- Joins two servos, tail to tail and with their fronts facing opposite ways, into the thigh of a walking robot.
- Datum: the middle of the 0.5 mm gap between their tails, z along the thigh.
- Each case is 28.5 × 34 mm in section. On both 28.5 mm wide faces it has two M2.5 threads, 22 mm apart and 3.25 mm from its tail, 5 mm deep.
- Each screw clamps through a knurled steel limiter, 5 mm across, 5.4 mm over its knurl and 2.5 mm long, which is set into this part and must touch the servo.
- Cable sockets begin 15.7 mm from the datum on each servo and must stay open.
- Load: 4.1 N m between the servos, about an axis square to the screw faces.
- The servos run warm.
- Twelve a year.

PA12, sintered from powder, stands the servos' warmth and makes a closed sleeve without supports. Dyeing it dark finishes it.

The process scatters by a few tenths, so the inside is 29.1 × 34.6 mm, 0.3 mm clear of the servos on every side. The wall is 2.2 mm. Added to the 0.3 mm gap, that equals the limiter's 2.5 mm, so the limiter bears on the servo and ends flush outside. The screw then clamps steel, and the nylon cannot creep under its head.

Eight 5 mm holes, four to a face, sit 22 mm apart across and 7 mm apart along the thigh. They are no fits, since the knurls melt their own seats. Four screws hold each servo: 4.1/(4 × 0.011) = 93 N each, or 93/(5 × 2.2) = 8.5 MPa on the nylon.

A length of 17 mm leaves 2.5 mm beyond the holes and stays 7 mm short of the sockets. There is also a 2.5 mm eye in each screw face, which marks the front of the servo under it.

The model, in build123d:

```python
"""Thigh sleeve."""

from build123d import *

SERVO_TAIL, TAIL_GAP = 35.25, 0.5  # a servo's axis to its tail; the gap lets the screws find their threads
THIGH_L = 2 * SERVO_TAIL + TAIL_GAP  # thigh axis to ankle axis: two servos tail to tail
SERVO_W = 28.5
SERVO_T = 34
SERVO_CORNER = 3.25
CASE_X = SERVO_TAIL - SERVO_CORNER
CASE_Y = SERVO_W / 2 - SERVO_CORNER
SLEEVE_PLAY = 0.3
LIMITER_D = 5
LIMITER_L = 2.5
SLEEVE_L, SLEEVE_WALL, SLEEVE_EYE_D, SLEEVE_EYE_Z = 17, LIMITER_L - SLEEVE_PLAY, 2.5, 4.5
LOW = (Align.CENTER, Align.CENTER, Align.MIN)
CUT = Mode.SUBTRACT
SLEEVE_HOLES = [(x, z) for x in (-CASE_Y, CASE_Y) for z in (CASE_X - THIGH_L / 2, THIGH_L / 2 - CASE_X)]

inside = (SERVO_W + 2 * SLEEVE_PLAY, SERVO_T + 2 * SLEEVE_PLAY)
with BuildPart() as sleeve:
    with BuildSketch():
        RectangleRounded(inside[0] + 2 * SLEEVE_WALL, inside[1] + 2 * SLEEVE_WALL, 1.5)
        Rectangle(*inside, mode=CUT)
    extrude(amount=SLEEVE_L / 2, both=True)
    chamfer(sleeve.edges().filter_by(Plane.XY), 0.4)
    with BuildSketch(Plane.XZ):
        with Locations(*SLEEVE_HOLES):
            Circle(LIMITER_D / 2)
    extrude(amount=SERVO_T, both=True, mode=CUT)
    with Locations(*[Location((0, 0, side * SLEEVE_EYE_Z), (-90 * side, 0, 0)) for side in (-1, 1)]):  # an eye over each servo's front
        Cylinder(SLEEVE_EYE_D / 2, SERVO_T, align=LOW, mode=CUT)

result = sleeve.part
```
